The side beams of a brick clamp are thin bent channels. Where a load hangs on a flange, the channel's open section would fold, and it needs stiffening from inside.

- Channel: S235, 3.42 mm thick. Inside it is 83.2 mm high and 44.6 mm deep from web to lip, with 4.3 mm inside bend radii.
- At the worst places a roller track hangs from the lower flange on screws 22 mm each side of the stiffener, 26 mm from the web's outer face. It pulls down with about 3 kN at every grip.
- At the other places the stiffener stands beside a 16 mm block that carries the frame's posts under the upper flange.
- Nothing may stick out past the channel's lips.
- The beam is painted after it is built up.
- Twelve in each clamp, 720 a year.

First, does the flange need help? 3 kN at 24 mm from the web's middle is 72 N m. If 100 mm of the 3.42 mm flange share it, they see 370 MPa, which S235 won't take. So the load has to go straight into the web.

A flat plate across the channel, welded to the web and both flanges, does that. It is 4.76 mm S235, somewhat thicker than the channel. It is 82.6 mm high, and 41.6 mm deep, which leaves 3 mm behind the lips for the weld. The flanges are 83.2 mm apart, and a bent channel varies by a few tenths: a plate of the full 83.2 mm wouldn't go freely into a tight one. The smaller height leaves 0.3 mm at each flange, which the weld bridges.

The two corners at the web are cut off by 6 mm, so the plate clears the 4.3 mm bends and seats on the flat of the web.

It has no holes and no bends, so laser cutting finishes it.

CAD program (OpenSCAD, mm):

```openscad
// Beam rib.

$fn = 96;

THIN = 3.42;
PLATE_5 = 4.76;
BEAM = [1200, 90, 48];

half = BEAM[1] / 2 - THIN - 0.3;  // 0.3 of play at each flange, as bent channels vary; the weld bridges it
wide = BEAM[2] - THIN - 3;

module plate(outline, thickness) {
    linear_extrude(thickness)
        polygon(outline);
}

module beam_rib() {
    plate([[0, 6 - half], [6, -half], [wide, -half], [wide, half], [6, half], [0, half - 6]], PLATE_5);
}

beam_rib();
```
